The pad is the washable wiping cover of a round disc on a window cleaning robot, pulled on and off by hand. Heights count from the disc's underside. The disc is 132 mm across with a finely toothed rim 3 mm high; above it a cone climbs from 4.4 mm to 6.5 mm, where a neck of 99 mm with lugs 0.6 mm proud rises to 13 mm. Felt and foam, 130 mm wide and 4 mm thick, are fixed inside the cover below the disc, and a 2 mm elastic cord is sewn to it to hold it on the neck. The robot's body begins at 15 mm, and a second, equal pad turns on an axis 138 mm away. The cover rubs on wet glass with up to 1.2 N m and lets air through to the felt. 120,000 a year, plus spares.

Two equal pads on axes 138 mm apart must not touch, so the outside diameter is 137.4 mm, which leaves 0.6 mm. Microfibre cloth 3 mm thick then has an inside diameter of 131.4 mm. The disc's teeth press 0.3 mm into it and turn it without any fastener.

The cloth is cut round and gathered by the elastic sewn into its hem. Its outer edges are rounded at 7.5 mm, so a face 122 mm wide lies flat on the glass. The hem is drawn in over the cone to an opening of 101 mm, just wider than the lugs, and bevelled inside to 106 mm, which makes room for the elastic. The elastic tightens below the hem's edge and keeps the cover from creeping off.

From the glass to the top of the hem the pad is 16.5 mm high. That leaves 5.5 mm under the body, enough for the hem to turn freely even when it sits unevenly after washing.

CAD program (FreeCAD, mm):

```python
"""Pad. z = 0 is its wiping face on the glass; the disc's underside lies at z = 7."""

import FreeCAD as App
import Part
from FreeCAD import Vector

CONE_HIGH = 13.5
PAD_D, CLOTH, PAD_EDGE, HEM_D, HEM_BEVEL = 137.4, 3, 7.5, 101, 2.5


def pad_body(inset):
    """The pad's rounded body, that far inside its outer face."""
    r, top = PAD_D / 2, CONE_HIGH + CLOTH
    body = Part.makeCylinder(r - inset, top - 2 * inset, Vector(0, 0, inset))
    rims = [e for e in body.Edges if isinstance(e.Curve, Part.Circle)]
    return body.makeFillet(PAD_EDGE - inset, rims)


pad = pad_body(0).cut(pad_body(CLOTH))
pad = pad.cut(Part.makeCone(HEM_D / 2 + HEM_BEVEL, HEM_D / 2, CLOTH, Vector(0, 0, CONE_HIGH)))

result = pad.removeSplitter()
Part.show(result)
```
